Two joints of a robot's wrist each have a strain wave reducer whose thin cup must be centred on, and clamped to, the piece that it drives, with up to 11 N m passing through. From the outside of the cup's bottom, the boss rises 3 mm into the cup and is 23 mm across, with an 11 mm bore and six 3.5 mm holes on a 17 mm circle; the driven piece has an 11 mm recess at least 3.5 mm deep and M3 threads to match, and the wave generator turns 11 mm above the datum. In one of the joints the same part must also seat a 3 × 7 × 3 mm bearing, with a 0.5 mm shim under it, whose upper face is 4.5 mm above the datum. Both run in grease; 2,000 are needed a year.

One part serves both joints; where there is no bearing, its pocket stays empty. It is turned from C45 bar and drilled.

A 10.98 mm spigot passes through the cup's bore and 2.5 mm into the driven piece, so it centres one on the other. The 1.5 mm flange covers the whole 23 mm boss and puts steel under the six screw heads. Friction has to carry 11 / (6 × 0.0085) = 216 N at each screw. The M3 heads end 7.5 mm above the datum, 3.5 mm below the wave generator.

The pocket is 7 mm across and 3.5 mm deep, for bearing and shim. Below it the hole narrows to 5.5 mm: that supports the outer ring and leaves the inner ring free.

CAD program (CadQuery, mm):

```python
"""Small cup clamp. The datum, the outside of the cup's bottom, lies at z = -11; +z points into the cup."""

import cadquery as cq

EDGE = 0.5
SEAT_EDGE = 0.2
FIT = 0.02
SHIM = 0.5

# size 14, short cup
SMALL_CUP = 11
SMALL_BOSS = 23
SMALL_BOSS_H = 3
SMALL_BORE = 11
SMALL_BOSS_PCD = 17
SMALL_BOSS_N = 6

B683_OD = 7
B683_W = 3
SMALL_CLAMP_Z = -6.5
SMALL_CLAMP_BORE = 5.5

start = -SMALL_CUP - 2.5
flange_z = SMALL_BOSS_H - SMALL_CUP
seat_z = SMALL_CLAMP_Z - B683_W - SHIM
spigot_r = (SMALL_BORE - FIT) / 2
flange_r = SMALL_BOSS / 2
bore_r = SMALL_CLAMP_BORE / 2
seat_r = B683_OD / 2

# (r, z) corners of the stepped outside, then of the inside, with each open edge chamfered
profile = [
    (spigot_r - EDGE, start),
    (spigot_r, start + EDGE),
    (spigot_r, flange_z),
    (flange_r - EDGE, flange_z),
    (flange_r, flange_z + EDGE),
    (flange_r, SMALL_CLAMP_Z - EDGE),
    (flange_r - EDGE, SMALL_CLAMP_Z),
    (seat_r + EDGE, SMALL_CLAMP_Z),
    (seat_r, SMALL_CLAMP_Z - EDGE),
    (seat_r, seat_z),
    (bore_r + SEAT_EDGE, seat_z),
    (bore_r, seat_z - SEAT_EDGE),
    (bore_r, start + EDGE),
    (bore_r + EDGE, start),
]

result = (
    cq.Workplane("XZ")
    .polyline(profile)
    .close()
    .revolve(360, (0, 0, 0), (0, 1, 0))
    .faces(">Z")
    .workplane(origin=(0, 0, 0))
    .polarArray(SMALL_BOSS_PCD / 2, 0, 360, SMALL_BOSS_N)
    .hole(3.4)
)
```
